- Carries a nine-pin D-sub plug behind a contact plate on a robot's tool changer.
- Datum: middle of the face under the plug's flange, Z out of it, contact plate toward −Y.
- Plug: flange 30.8 x 12.5; rear body 19.3 x 10.7, 4 mm deep. Its leads run back and bend toward −Y at Z −6.4 and −8.9.
- Two 4-40 posts at X ±12.5 hold it, their threads reaching Z −6.2. They take the push and pull of a cable plug.
- Contact plate: 30 wide, 5 thick, top edge at Z −5, back at Y −2.5.
- Two 1.6 x 12 screws, heads 2.8 mm, come from +Y at X ±12.4, Z −7.9 and bite 4.9 mm into that plate.
- Room: 32 wide, Y −10 to 14, down to the metal body at Z −10.8.
- 60 °C, oil mist; 2,000 a year.

The shape is a small insulating box with holes from two sides, needed 2,000 times a year, so it is moulded in PBT-GF30. The mould parts at the plug's face, and one slide forms the screw holes from the back.

Outside it is 30 x 15 x 10.5 mm, which ends 0.3 mm above the metal body. A rebate takes the contact plate, so plate and housing finish as one block.

The room inside is 19.8 x 11.2 mm with a 1 mm floor. It opens into the rebate, and the bent leads pass through there to the board.

The 4-40 holes are tapped after moulding, 6.9 mm deep. Each drilling runs on into the screw hole below it. The post ends at 6.2 mm and that hole begins at about 7 mm, so post and screw do not meet.

Four cored holes beside the posts even out the thick end walls. The screw heads sink into counterbores 2.9 mm deep.

The part in FreeCAD (millimetres):

```python
"""Plug housing. Its origin is the middle of the face that carries the plug; Z is up and the contact plate lies toward -Y."""

import FreeCAD as App
import Part
from FreeCAD import Vector
from math import radians, tan

EDGE = 0.3                                   # edge break and small lead-in
DRILL_POINT = 118
MODULE_W, MODULE_D = 30, 15
DRAFT = 0.6
PLATE_T = 5
PLATE_TOP = 11.8
BOARD_Z = 0.9
BOARD_SCREW_L = 4
HOUSING_SCREW_X, HOUSING_SCREW_Y, HOUSING_SCREW_L = 12.4, 8.9, 12
MICRO_CLEAR = 1.8
HOUSING_SCREW_Z = BOARD_Z + BOARD_SCREW_L - HOUSING_SCREW_L
HOUSING_CB_D, HOUSING_CB_DEPTH = 3.2, HOUSING_SCREW_Z + MODULE_D - PLATE_T
HOUSING_BOTTOM, HOUSING_TOP, HOUSING_FLOOR, HOUSING_HEEL = 6.3, 16.8, 1, 0.6
HOUSING_ROOM_W, HOUSING_ROOM_D, HOUSING_ROOM_R = 19.8, 11.2, 1
CORING_D, CORING_Y, CORING_DEPTH = 2.6, 4.3, 3.6                     # even out the end walls
DSUB_Z = PLATE_T - MODULE_D / 2
POST_X = 12.5
UNC4 = 2.84
UNC4_CORE = 2.25
POST_TAP_DEPTH = 6.9
POST_DRILL_DEPTH = HOUSING_TOP - HOUSING_SCREW_Y         # runs out into the screw hole below it
SIDES = (1, -1)
HOUSING_SCREW_SPOTS = [(s * HOUSING_SCREW_X, HOUSING_SCREW_Y) for s in SIDES]
POST_SPOTS = [(s * POST_X, 0) for s in SIDES]


def half_section(*corners):
    """The sketch of a round piece or hole, from (diameter, z) corners, to revolve about Z."""
    points = [Vector(d / 2, 0, z) for d, z in corners]
    return Part.Face(Part.makePolygon(points + points[:1]))


def hole_form(*corners):
    """A stepped hole along Z, from (diameter, z) corners."""
    end = [(0, corners[-1][1])] if corners[-1][0] else []
    section = half_section((0, corners[0][1]), *corners, *end)
    return section.revolve(Vector(0, 0, 0), Vector(0, 0, 1), 360)


def point(d):
    """The length of a twist drill's point."""
    return d / 2 / tan(radians(DRILL_POINT / 2))


def tapped_hole(d, core, tap_depth, drill_depth):
    """A blind tapped hole from z = 0 down, with its lead-in and drill point."""
    return hole_form((d + 2 * EDGE, 0), (d, -EDGE), (d, -tap_depth), (core, -tap_depth), (core, -drill_depth), (0, -drill_depth - point(core)))


def draft(length):
    """How far a drafted wall leans over a length."""
    return length * tan(radians(DRAFT))


def rectangle(w, d, z):
    """A centred rectangular wire at height z."""
    x, y = w / 2, d / 2
    return Part.makePolygon([Vector(-x, -y, z), Vector(x, -y, z), Vector(x, y, z), Vector(-x, y, z), Vector(-x, -y, z)])


def rounded_rectangle(w, d, r, z):
    """A centred rectangular wire with round corners at height z."""
    x, y = w / 2 - r, d / 2 - r
    corners = [(x, y, 0), (-x, y, 90), (-x, -y, 180), (x, -y, 270)]
    arcs = [Part.makeCircle(r, Vector(cx, cy, z), Vector(0, 0, 1), a, a + 90) for cx, cy, a in corners]
    edges = []
    for arc, following in zip(arcs, arcs[1:] + arcs[:1]):
        edges += [arc, Part.makeLine(arc.Vertexes[-1].Point, following.Vertexes[0].Point)]
    return Part.Wire(edges)


def housing_room():
    """The room in the plug housing for the plug's body and leads, and the coring beside it"""
    depth = HOUSING_TOP - HOUSING_BOTTOM - HOUSING_FLOOR
    lean = draft(depth)
    room = Part.makeLoft([
        rounded_rectangle(HOUSING_ROOM_W, HOUSING_ROOM_D, HOUSING_ROOM_R, 0),
        rounded_rectangle(HOUSING_ROOM_W - 2 * lean, HOUSING_ROOM_D - 2 * lean, HOUSING_ROOM_R - lean, -depth),
    ], True, True)
    coring = [
        Part.makeCone(CORING_D / 2, CORING_D / 2 - draft(CORING_DEPTH), CORING_DEPTH, Vector(sx * POST_X, sy * CORING_Y, 0), Vector(0, 0, -1))
        for sx in SIDES for sy in SIDES
    ]
    return [room] + coring


def housing_screw_holes():
    """The two drafted, counterbored holes through the plug housing from its back"""
    holes = []
    for x, y in HOUSING_SCREW_SPOTS:
        steps = []
        for d, start in ((MICRO_CLEAR, DSUB_Z - 1), (HOUSING_CB_D, MODULE_D / 2 - HOUSING_CB_DEPTH)):
            length = MODULE_D - start
            steps.append(Part.makeCone(d / 2, d / 2 + draft(length), length, Vector(x, start, y - HOUSING_TOP), Vector(0, 1, 0)))
        holes.append(steps[0].fuse(steps[1]))
    return holes


height = HOUSING_TOP - HOUSING_BOTTOM
lean = draft(height)
housing = Part.makeLoft([
    rectangle(MODULE_W, MODULE_D, 0),
    rectangle(MODULE_W - 2 * lean, MODULE_D - 2 * lean, -height),
], True, True)
bottom_edges = [e for e in housing.Edges if abs(e.CenterOfMass.z + height) < 1e-4]
housing = housing.makeChamfer(HOUSING_HEEL, [max(bottom_edges, key=lambda e: e.CenterOfMass.y)])

# Rebate for the contact plate
rebate_z = PLATE_TOP - HOUSING_TOP
rebate = Part.Face(Part.makePolygon([
    Vector(-MODULE_W, DSUB_Z - MODULE_D, rebate_z),
    Vector(-MODULE_W, DSUB_Z, rebate_z),
    Vector(-MODULE_W, DSUB_Z + lean, rebate_z - height),
    Vector(-MODULE_W, DSUB_Z - MODULE_D, rebate_z - height),
    Vector(-MODULE_W, DSUB_Z - MODULE_D, rebate_z),
])).extrude(Vector(2 * MODULE_W, 0, 0))
housing = housing.cut(rebate)

for cavity in housing_room():
    housing = housing.cut(cavity)
for x, y in POST_SPOTS:
    housing = housing.cut(tapped_hole(UNC4, UNC4_CORE, POST_TAP_DEPTH, POST_DRILL_DEPTH).translated(Vector(x, y, 0)))
for hole in housing_screw_holes():
    housing = housing.cut(hole)

result = housing.removeSplitter()
Part.show(result)
```
